A user opens this lid on top of a robot vacuum with one fingernail, at roughly 8 N, to lift out the dust box, and may lean on its middle with 100 N. With the floor and the body's centre as datum, +y forward, its opening has straight sides at x ±41, a front edge at y 8.5 and a half-round rear of 41 mm radius about (0, -4.5); the seat lies at z 67.5, the outside follows a 195 mm crown with its top at z 77, two keepers have their lower edges at z 61, 41.1 mm out from that rear centre at -30 and -150 degrees, and an 18 mm wide nick lies behind the rear edge. The dust box's grip reaches z 72.8 between y -22.3 and -4.5; the yearly need is 200,000.

Two sprung legs moulded with the lid save hinge, spring and screws, and ABS stands the repeated bending.

Each leg is 8 mm wide, 1.1 mm thick and about 9.6 mm long. Its barb catches by 0.5 mm, so the strain is 1.5 x 1.1 x 0.5/9.6² = 0.9%. That bend takes about 3.3 N. With a 45 degree back and a friction of 0.3, each barb lets go at some 6 N, which makes about 8 N at the rear edge, with the lid tilting about its front.

The skin is 2 mm thick, on a 1.6 mm skirt that rests on the seat. A flat disc of that thickness, pressed on a 30 mm patch, would see 1.5 x 100/(π x 2²) x 2.36 = 28 MPa; ABS yields near 40.

At the rear the skirt is cut away, which leaves a lip for the nail. The skirt also has gaps beside the legs, so that they can bend.

CAD program (CadQuery, mm):

```python
"""Hatch."""

from math import radians, tan
import cadquery as cq

WALL = 2  # outer housings
THIN = 1.6  # inner housings
DRAFT = 0.7  # degrees
SLOPE = tan(radians(DRAFT))
FILLET = 0.6  # in inside corners
RADIUS = 115
HEIGHT = 77
CROWN_R = 195
U_HALF = 46
U_BAND = 5
U_CENTRE = -4.5
BAR_Y, BAR_W = 10, 3
HATCH_SEAT, HATCH_PLAY, HATCH_R = 67.5, 0.12, U_HALF - U_BAND
NAIL_LIP = 2.7
CATCH_ANGLES, CATCH_W, CATCH_T, CATCH_Z, CATCH_GRIP, CATCH_BACK = (-30, -150), 8, 1.1, 61, 0.5, 45  # two sprung legs; 8 N at the lip frees them
JOINT_Z = 50


def crown(depth=0):
    """The ball whose top lies that far under the crown."""
    ball = cq.Workplane().sphere(CROWN_R - depth)
    return ball.rotate((0, 0, 0), (0, 1, 0), 90).translate((0, 0, HEIGHT - CROWN_R))


def block(y0, y1):
    """A drafted block on the hatch's seat, wider than the hatch."""
    return (
        cq.Workplane(origin=(0, (y0 + y1) / 2, HATCH_SEAT))
        .rect(2 * RADIUS, y1 - y0)
        .extrude(HEIGHT - HATCH_SEAT, taper=DRAFT)
    )


def horseshoe(half, centre, front, corner):
    """A U that is round at the rear and square at the front."""
    return (
        cq.Workplane(origin=(0, 0, HATCH_SEAT))
        .moveTo(half, centre)
        .lineTo(half, front - corner)
        .tangentArcPoint((half - corner, front), relative=False)
        .lineTo(corner - half, front)
        .tangentArcPoint((-half, front - corner), relative=False)
        .lineTo(-half, centre)
        .threePointArc((0, centre - half), (half, centre))
        .close()
    )


def hatch_outline(inset, corner=0.6):
    return horseshoe(HATCH_R - inset, U_CENTRE, BAR_Y - BAR_W / 2 - inset, corner)


def at_catches(section, width, wide=HEIGHT, narrow=JOINT_Z):
    """A section of (radius, height) about the hatch's centre, so wide at each catch."""
    arc = (
        cq.Workplane("XZ")
        .polyline(section)
        .close()
        .revolve(30, (0, 0, 0), (0, 1, 0))
        .rotate((0, 0, 0), (0, 0, 1), -15)
    )
    a = width / 2
    b = a - SLOPE * abs(narrow - wide)
    wedge = (
        cq.Workplane("YZ")
        .polyline([(-a, wide), (a, wide), (b, narrow), (-b, narrow)])
        .close()
        .extrude(RADIUS)
    )
    piece = arc.intersect(wedge)
    return [piece.rotate((0, 0, 0), (0, 0, 1), angle).translate((0, U_CENTRE, 0)) for angle in CATCH_ANGLES]


def leg_face(z, off=0):
    """A point on the outside of the hatch's leg, or so far off it."""
    return HATCH_R - HATCH_PLAY + SLOPE * (HATCH_SEAT - z) + off, z


def barbed_leg(face, top, keeper, gap, grip, thick, back):
    """The section of a leg that hangs from top. Its barb's back lies under the keeper's edge, at that angle to the pull; its lead-in has 30 degrees."""
    fall = 1 / tan(radians(back))
    (root, z), (head, _) = face(keeper + gap * fall - 0.05), face(top)
    tip, point = root + gap + grip, z - (gap + grip) * fall
    return [(head, top), (root, z), (tip, point), (tip, point - 0.4), (tip - 0.85, point - 1.9), (root - thick + 0.05, point - 1.9), (head - thick - 0.05, top)]


def make_hatch():
    chord = U_CENTRE - HATCH_R + NAIL_LIP
    slits = [(HATCH_R - 4, HATCH_SEAT - 1), (HATCH_R + 1, HATCH_SEAT - 1), (HATCH_R + 1, HEIGHT), (HATCH_R - 4, HEIGHT)]
    hatch = hatch_outline(HATCH_PLAY).extrude(HEIGHT + 1 - HATCH_SEAT, taper=DRAFT).intersect(crown())

    # room under the crown, with a fillet round its ceiling
    room = (
        hatch_outline(HATCH_PLAY + THIN, 1)
        .extrude(HEIGHT - HATCH_SEAT, taper=DRAFT)
        .intersect(block(chord + THIN, RADIUS))
        .intersect(crown(WALL))
        .faces("%SPHERE")
        .edges()
        .fillet(FILLET)
    )
    hatch = hatch.cut(room)

    # lip for a fingernail, and two legs in gaps of the skirt
    for cut in [block(-RADIUS, chord), *at_catches(slits, CATCH_W + 3.4, JOINT_Z, HEIGHT)]:
        hatch = hatch.cut(cut.intersect(crown(WALL)))
    leg = barbed_leg(lambda z: leg_face(z, -0.02), HATCH_SEAT + 3.4, CATCH_Z, HATCH_PLAY + 0.02, CATCH_GRIP, CATCH_T, CATCH_BACK)
    for catch in at_catches(leg, CATCH_W):
        hatch = hatch.union(catch)
    return hatch


result = make_hatch()
```
